A remote's phone holder grips the phone between a fixed edge and this moving jaw, which a spring pulls shut. Datum: remote's centre x=y=0, y to the rear, z from its underside; mm; holder shut.

- Slides 32 mm toward -y through a mouth 18.4 wide in the holder's front wall, at y=-30.4. Back plate beneath, top z=24.1, underside z=23, on which the phone lies; holder's roof inside z=28.7, side walls 35.3 apart.
- Travel ends on two 5.1 mm bosses at (±14.6,-25).
- Spring: 4.3 mm across, centred on z=26.4, from y=-26.8 (fixed end) to y=29; 0.7 N shut, 6.3 N fully out.
- Phone edges rest on 4 mm rubber pads, 1 thick, at x=±14.1, z=19.6.
- Case: top z=30, front edge y=-36.25 with a 5 mm bevel, channel floor z=19.5; openings 7.8 x 5 at (±14.1,-31.2).
- A 170 g phone mustn't slip out. 100,000 a year.

A long tongue keeps the jaw from tipping: it runs back to y = 30.4, so 28.8 mm still lies inside the holder at full travel. It is 18 mm wide and 1.3 thick, with a raised frame round a window in which the spring lies. The spring presses on the window's far end and so draws the jaw in.

Two lips, 6.6 mm wide and 1.6 thick, reach down to z = 17.2 and lean 15° in, which presses a round-edged phone onto the back plate. A flat-sided one is held by the pads' friction: a 170 g phone about 71 mm wide draws the jaw 19 mm out, where the spring gives 4 N. At a friction of 0.5 on both edges that holds 4 N, against the phone's weight of 1.7 N. When shut they drop into the case's openings. A cross wall ties them together.

Two tabs beside the tongue meet the bosses after 32 mm. The head continues the case's top and bevel, so nothing stands out when shut.

It is moulded in ABS, parted under the tongue. The leaning lips can't draw straight, so each gets a slide. The gate is on the head's underside, out of sight when shut. The head is up to 3.7 mm thick and the tongue only 1.3: fed from the tongue's end, the head would lose its packing as soon as the tongue froze, and its bevel would sink. The melt meets at the window's far end, where the spring's 6.3 N stresses the 1.4 mm wall to only about 5 MPa.

The part in FreeCAD (millimetres):

```python
"""Holder jaw."""

import math
import FreeCAD as App
import Part
from FreeCAD import Vector

FIT = 0.2  # running play between mouldings
SMALL_HEAD_D = 3.1
CASE_L = 72.5
CASE_H = 30
CASE_BEVEL = 5
HOLDER_W, HOLDER_Z, HOLDER_FRONT = 38, 23, -30.4
HOLDER_WALL = 1.3
CHANNEL_Z = 19.5
LIP_X, LIP_W, LIP_T, LIP_Z, LIP_LEAN = 14.1, 6.6, 1.6, 17.2, 15  # the lips lean in over the phone's edges
JAW_LIP = -32
HOLDER_SCREWS = [(x, y) for y in (-25, 20.3) for x in (-14.6, 14.6)]
JAW_TRAVEL, JAW_W, JAW_END, JAW_Z = 32, 18, 30.4, 24.3  # grips phones 52 to 84 mm wide
SPRING_D = 4.3
SPRING_TO = 29


def tan(degrees):
    return math.tan(math.radians(degrees))


def pad(y, w, l, z0, z1, draft=0.5):
    """Ribs, pads or pockets, w by l at z0, that widen toward z1."""
    outlines = []
    for z, more in ((z0, 0), (z1, abs(z1 - z0) * tan(draft))):
        dx, dy = w / 2 + more, l / 2 + more
        outlines.append(Part.makePolygon([
            Vector(-dx, y - dy, z),
            Vector(dx, y - dy, z),
            Vector(dx, y + dy, z),
            Vector(-dx, y + dy, z),
            Vector(-dx, y - dy, z),
        ]))
    return Part.makeLoft(outlines, True, True)


def across(corners, width, x=0):
    """A side view (y, z), extruded evenly across."""
    points = [Vector(x - width / 2, y, z) for y, z in corners]
    outline = Part.makePolygon(points + points[:1])
    return Part.Face(outline).extrude(Vector(width, 0, 0))


def lip_y(root, z):
    """The gripping face of the lip that begins at y = root."""
    return root - math.copysign((HOLDER_Z - z) * tan(LIP_LEAN), root)


def lips(root, top):
    behind = math.copysign(LIP_T, root)
    corners = [(lip_y(root, z) + more, z) for z, more in ((top, 0), (LIP_Z, 0), (LIP_Z, behind), (top, behind))]
    return [across(corners, LIP_W, x=x) for x in (LIP_X, -LIP_X)]


front, back, top = 0.2 - CASE_L / 2, HOLDER_FRONT - 0.02, CASE_H - HOLDER_WALL - FIT
stop = HOLDER_SCREWS[0][1] + SMALL_HEAD_D / 2 + 1 + JAW_TRAVEL

jaw = pad((front + back) / 2, HOLDER_W - 0.15, back - front - 0.1, CASE_H, JAW_Z)
jaw = jaw.cut(across([(front - 1, CASE_H - CASE_BEVEL - 1), (front + CASE_BEVEL + 1, CASE_H + 1), (front - 1, CASE_H + 1)], 50))
parts = [pad(JAW_LIP - 1.3, HOLDER_W - 2, 1.6, CHANNEL_Z + 0.4, JAW_Z)]
parts += lips(JAW_LIP, JAW_Z)
# the tongue, with the spring's window and two stop tabs that run along the holder's side walls
parts.append(Part.makeBox(JAW_W, JAW_END - back + 1, 1.3, Vector(-JAW_W / 2, back - 1, JAW_Z)))
parts.append(pad(stop + 2.5, HOLDER_W - 2 * (HOLDER_WALL + FIT) - 0.1, 5, JAW_Z + 1.3, JAW_Z, draft=0))
parts.append(pad((back - 1 + JAW_END) / 2, SPRING_D + 3.2, JAW_END - back + 0.9, top, JAW_Z + 1))
for part in parts:
    jaw = jaw.fuse(part).removeSplitter()
jaw = jaw.cut(pad((back + 1 + SPRING_TO) / 2, SPRING_D + 0.4, SPRING_TO - back - 1, JAW_Z - 0.01, top + 1))

result = jaw.removeSplitter()
Part.show(result)
```
